On an underwater vehicle's camera head, this bracket stands on the pan actuator and carries the tilt actuator. The pan output is a level stainless steel disc of 56 mm, facing up, with four M6 threads in a 28 mm square. The tilt actuator lies level; its foot is 120 × 80 mm, with holes for M6 at 100 × 60 mm, the long way upright. Its output face, 112.5 mm from the foot, should lie on the pan axis. The cameras beyond it weigh about 1.7 kg with their plate and sweep a 74 mm radius about the tilt axis. Lifted out of the water, the head bends the bracket with about 4 N m. Seawater to 500 m; six a year.

Two flat faces at a right angle are all this needs, so it is one 6 mm plate of 5052-H32, laser cut and bent once. That alloy takes the 9 mm inside radius without cracking and by itself stands up to seawater. Against the disc and the screws, which are stainless steel, it would corrode if left bare, so the bracket is painted, on the face that meets the disc too, and its screws are set in thread lock. At 80 mm wide, 4 N m gives about 8 MPa at the bend.

The upright's inner face stands 112.5 mm from the pan axis, so the tilt output lies on that axis. The base runs 35 mm past it, over the whole 56 mm disc.

The tilt axis is 108 mm above the disc. With the cameras' 74 mm sweep and the 6 mm base, 28 mm stay clear. The upright is 172 mm high, 4 mm above the actuator's foot.

The upright's four holes are tapped M6, so the actuator needs no nuts behind it. The base has 6.6 mm clearance holes for the screws into the disc.

The model, in build123d:

```python
"""Yoke. Stands on the pan output and carries the tilt unit."""

from dataclasses import dataclass
from functools import cache
from math import radians, tan
from build123d import *

PORT, STARBOARD = -1, 1
SIDES = (PORT, STARBOARD)
FORE, AFT = -1, 1
ENDS = (FORE, AFT)
X, Y, Z = Vector(1, 0, 0), Vector(0, 1, 0), Vector(0, 0, 1)
PITCH = {3: 0.5, 4: 0.7, 5: 0.8, 6: 1, 8: 1.25, 10: 1.5, 12: 1.75, 16: 2, 20: 2.5}  # ISO 261, coarse
CLEAR = {3: 3.4, 4: 4.5, 5: 5.5, 6: 6.6, 8: 9, 10: 11, 12: 13.5, 16: 17.5}  # ISO 273, medium
PORT_D, LINK_PORT_D, BIG_PORT_D, HIGH_PORT_D, GLAND_PORT_D = 12.7, 15.875, 19.05, 24, 32
PORT_PITCH = {PORT_D: 1.27, LINK_PORT_D: 1.411, BIG_PORT_D: 1.588, HIGH_PORT_D: 1.5, GLAND_PORT_D: 1.5}
THIN_PLATE = 6
LEAD_IN, LEAD_IN_ANGLE = 4, 15  # ISO 3601-2, at each bore that an O-ring enters
ROTATOR_L = 100
ROTATOR_FOOT = (120, 80, 8)
ROTATOR_SCREWS = (100, 60)
OUTPUT_D, OUTPUT_T, OUTPUT_GAP, OUTPUT_SCREWS = 56, 12, 0.5, 28
ROTATOR_H = ROTATOR_L + OUTPUT_GAP + OUTPUT_T
YOKE_W, YOKE_BACK, YOKE_BEND_R, TILT_UP = 80, 35, 9, 108
CAMERA, CAMERA_Y, CAMERA_SCREWS = (62, 120), (65, 135), 100  # y: to port of the tilt output
CAMERA_AXIS = CAMERA[0] / 2 + 6


def at(origin, z_dir=Z, x_dir=None):
    """A place, by its origin and the way that its z axis points."""
    z_dir = Vector(z_dir).normalized()
    if x_dir is None:
        x_dir = X if abs(z_dir.X) < 0.9 else Y
    return Location(Plane(origin=origin, x_dir=x_dir, z_dir=z_dir))


def grid(length, width):
    return [(e * length / 2, s * width / 2) for e in ENDS for s in SIDES]


def chamfered(rows):
    """Corners (r, z), or (r, z, chamfer), as plain points."""
    points = []
    for before, row, after in zip([rows[-1], *rows], rows, [*rows[1:], rows[0]]):
        corner = Vector(row[:2])
        points += [corner + (Vector(p[:2]) - corner).normalized() * row[2] for p in (before, after)] if len(row) > 2 else [corner]
    return [(p.X, p.Y) for p in points]


def half_section(*rows):
    """The sketch that a turned piece is revolved from."""
    with BuildSketch(Plane.XZ) as sketch:
        with BuildLine():
            Polyline(*chamfered(rows), close=True)
        make_face()
    return sketch.sketch


def mouth(r, z, inward):
    """The two corners of the cone that leads an O-ring into a bore, from the face at z."""
    return [(r + LEAD_IN * tan(radians(LEAD_IN_ANGLE)), z), (r, z + inward * LEAD_IN)]


@dataclass(frozen=True)
class Drilled:
    """A hole that starts at a point of a face. Tapped holes are drawn at the thread's diameter."""
    start: tuple
    along: tuple
    d: float
    depth: float
    tapped: bool = False
    blind: bool = False
    sink: float = 0
    reamed: bool = False

    @property
    def pitch(self):
        return {**PITCH, **PORT_PITCH}.get(self.d, 0)

    @property
    def core(self):
        return round(self.d - self.pitch, 1) if self.tapped else self.d

    @property
    def core_depth(self):
        return self.depth + 3 * self.pitch * self.blind * self.tapped

    def section(self):
        r, core = self.d / 2, self.core / 2
        mouth = [(self.sink / 2 + 2, -2), (r, self.sink / 2 - r)] if self.sink else [(r, -2)]
        point = [(core, self.depth), (core, self.core_depth)] * self.tapped + [(0, self.core_depth + core * tan(radians(31)))]
        end = [(r, self.depth), *point] if self.blind else [(r, self.depth + 1), (0, self.depth + 1)]
        return half_section((0, -2), *mouth, *end)


@cache
def drill(hole):
    with BuildPart() as tool:
        revolve(hole.section(), Axis.Z)
    return tool.part.moved(at(hole.start, hole.along))


def drills(holes):
    return [drill(hole) for hole in holes]


def down(points, z, d, depth, **kind):
    return [Drilled((x, y, z), (0, 0, -1), d, depth, **kind) for x, y in points]


def outline(corners, radius=0):
    """A sketch through corners (x, y), or (x, y, radius) where one has a radius of its own."""
    with BuildSketch() as sketch:
        with BuildLine():
            Polyline(*[c[:2] for c in corners], close=True)
        make_face()
        for x, y, r in [(*c, radius)[:3] for c in corners]:
            if r:
                fillet(sketch.vertices().sort_by_distance((x, y, 0))[0], r)
    return sketch.sketch


def angle_section(length, height, thickness, radius=0):
    """An L with its heel at the origin; with a radius, bent from sheet."""
    return outline([(0, 0, radius and radius + thickness), (length, 0), (length, thickness), (thickness, thickness, radius), (thickness, height), (0, height)])


OUTPUT_POINTS = grid(OUTPUT_SCREWS, OUTPUT_SCREWS)
YOKE_REACH, YOKE_H = ROTATOR_H + THIN_PLATE, TILT_UP + ROTATOR_FOOT[0] / 2 + 4
YOKE_HOLES = [Drilled((0, y, TILT_UP + z), (1, 0, 0), 6, THIN_PLATE, tapped=True) for z, y in grid(*ROTATOR_SCREWS)] + down(
    [(YOKE_REACH + x, y) for x, y in OUTPUT_POINTS], THIN_PLATE, CLEAR[6], THIN_PLATE)
CAMERA_POINTS = [(y, e * CAMERA_SCREWS / 2) for y in CAMERA_Y for e in ENDS]
CAMERA_PLATE_HOLES = [Drilled((0, y, THIN_PLATE + CAMERA_AXIS + z), (1, 0, 0), CLEAR[6], THIN_PLATE) for y, z in OUTPUT_POINTS] + down(CAMERA_POINTS, THIN_PLATE, CLEAR[6], THIN_PLATE)
ANGLES = {"Yoke": (YOKE_REACH + YOKE_BACK, YOKE_H, YOKE_W, YOKE_HOLES),  # length, height, width and holes
          "Camera plate": (CAMERA_Y[1] + 15, THIN_PLATE + CAMERA_AXIS + OUTPUT_D / 2, CAMERA_SCREWS + 20, CAMERA_PLATE_HOLES)}


def bent_angle(length, height, width, holes):
    """Its heel is the origin."""
    with BuildPart() as part:
        with BuildSketch(Plane.XZ):
            add(angle_section(length, height, THIN_PLATE, YOKE_BEND_R))
        extrude(amount=width / 2, both=True)
        add(drills(holes), mode=Mode.SUBTRACT)
    return part.part


result = bent_angle(*ANGLES["Yoke"])
```
